- A pipe clamp is closed by M16 swing bolts. This part, in the upper jaw, takes the thrust of one bolt's nut.
- Datum: the bolt's axis at the height where the nut bears; x points outward, away from the pipe.
- The jaw's two side plates are 8 mm thick, with inner faces 32 mm apart. Beside the nut their edges are level with the datum. From x = 22 they rise 16 mm, so that the nut can't slide off until it is screwed back past them, and they end at x = 35.
- The jaw's web has a flat, upright face at x = -83.
- The nut has a round flange of 40 mm.
- The bolt turns on a pin 68 mm below the datum, and must swing outward once the nut is screwed back past the plates' raised edges.
- The lower jaw begins 48 mm below the datum.
- At 60 N m the nut presses with 18.8 kN.
- Outdoor use, with grit on the threads. Yearly need: 1,200.

The nut needs a firm bridge between two plates, yet the bolt has to leave it sideways. So this is a flat block with a slot that opens outward. The slot is 18 mm wide, which gives the 16 mm bolt 1 mm on each side.

That leaves a land of 7 mm beside the slot, carried by the side plate. Over the 24 mm that the nut's flange covers at the plate, half the load bends it with 9,400 × 3.5 / (24 × 12² / 6) = 57 MPa. The block is 12 mm thick, in S355.

Its top is level with the plates' edges, and the flange also rests on 4 mm of each plate. Outward it ends at 21 mm, just past the flange. Inward it runs to the web, which gives it 104 mm of weld along each plate.

The outline is flat, so it is laser cut.

The part in build123d (millimetres):

```python
"""Bolt seat. Origin on the bolt's axis at the block's underside, 12 below the brief's datum; z points up to the nut, and the slot opens outward, toward +x."""

from math import acos, sin, tan
from build123d import *

CUT = Mode.SUBTRACT
JAW_W = 48
UPPER_T = 8  # the upper jaw's plates: rounding a pipe that is 3 % oval, nuts at 60 N m bend their crown with 300 MPa at most
UPPER_GAP = JAW_W - 2 * UPPER_T
SEAT_T = 12
WEB_R = 292
PIVOT_U = 375


def outline(*corners):
    """A face through corners (x, y) or (x, y, radius)."""
    points, turns = [Vector(*c[:2]) for c in corners], []
    for k, (corner, p) in enumerate(zip(corners, points)):
        if len(corner) < 3:
            turns.append((p, p))
            continue
        back, on = (points[k - 1] - p).normalized(), (points[(k + 1) % len(points)] - p).normalized()
        half, r = acos(back.dot(on)) / 2, corner[2]
        turns.append((p + back * (r / tan(half)), p + (back + on).normalized() * (r / sin(half) - r), p + on * (r / tan(half))))
    edges = []
    for turn, following in zip(turns, turns[1:] + turns[:1]):
        if len(turn) == 3:
            edges.append(Edge.make_three_point_arc(*turn))
        if (turn[-1] - following[0]).length > 1e-6:
            edges.append(Edge.make_line(turn[-1], following[0]))
    face = Face(Wire(edges))
    return face if face.normal_at().Z > 0 else outline(*corners[::-1])


def oblong(x0, x1, y0, y1, r=0):
    return outline(*[(x, y, r) if r else (x, y) for x, y in ((x0, y0), (x1, y0), (x1, y1), (x0, y1))])


def block(x0, x1, y0, y1, z0, z1, r=0, mode=Mode.ADD):
    extrude(Pos(0, 0, z0) * oblong(x0, x1, y0, y1, r), z1 - z0, mode=mode)


with BuildPart() as part:
    block(WEB_R - PIVOT_U, 21, -UPPER_GAP / 2, UPPER_GAP / 2, 0, SEAT_T)
    block(-9, 40, -9, 9, 0, SEAT_T, 9, CUT)

result = part.part
```
